The rear of a robot's pedestal needs a plate that closes the welded box and carries an electrical cabinet. It fits between two side walls whose inner faces are 936 mm apart, and stands 547 mm high between the carriage's deck and the platform. Taking the middle of its lower edge as datum, the cabinet's four M10 screws sit at −445 and +305 mm across, 160 and 500 mm up. They come from outside, and nobody can reach behind the plate once the carriage stands on its track. The cabinet weighs 62 kg, with its centre about 320 mm off the plate. A crash against the slewing stop twists the pedestal with 32 kN m about the vertical. One is needed for each of 150 robots a year.

Since no one can hold a nut inside the closed box, the plate itself has to take the threads. That decides its thickness: 12 mm of S235 gives an M10 screw 1.2 diameters of thread.

The loads are small by comparison. The cabinet's moment is 62 × 9.81 × 0.32 = 195 N m. Over the 340 mm between the screw rows that is 570 N, shared by the two upper screws. As one side of a closed box of about 0.78 by 0.95 m, the plate carries 32 kN m of twist with under 2 MPa of shear.

It is a plain rectangle, 936 by 547 mm, laser-cut and welded to both side walls and the deck. The four holes are tapped right through. The outer pair is 23 mm from the plate's edge, which is enough for M10 and lets the cabinet sit where it must.

The model, in FreeCAD:

```python
"""Pedestal side."""

import FreeCAD as App
import Part
from FreeCAD import Vector

BASE_H = 1050  # floor to base face
DECK_TOP = 445
PEDESTAL_D = 960
WALL_T = 12
MOUNT_T = 38  # faced from 40 on the welded pedestal
PLATFORM_TOP = BASE_H - MOUNT_T
PLATFORM_T = 20
PEDESTAL_H = PLATFORM_TOP - PLATFORM_T - DECK_TOP
CABINET = Vector(-70, 775 - DECK_TOP, 0)
CABINET_SCREWS = [CABINET + Vector(x, y, 0) for x in (-375, 375) for y in (-170, 170)]
SCREW_D = 10

thickness = WALL_T
piece = Part.makeBox(PEDESTAL_D - 2 * WALL_T, PEDESTAL_H, thickness, Vector(WALL_T - PEDESTAL_D / 2, 0, 0))
cuts = [Part.makeCylinder(SCREW_D / 2, thickness + 2, p - Vector(0, 0, 1)) for p in CABINET_SCREWS]

result = piece.cut(cuts)
Part.show(result)
```
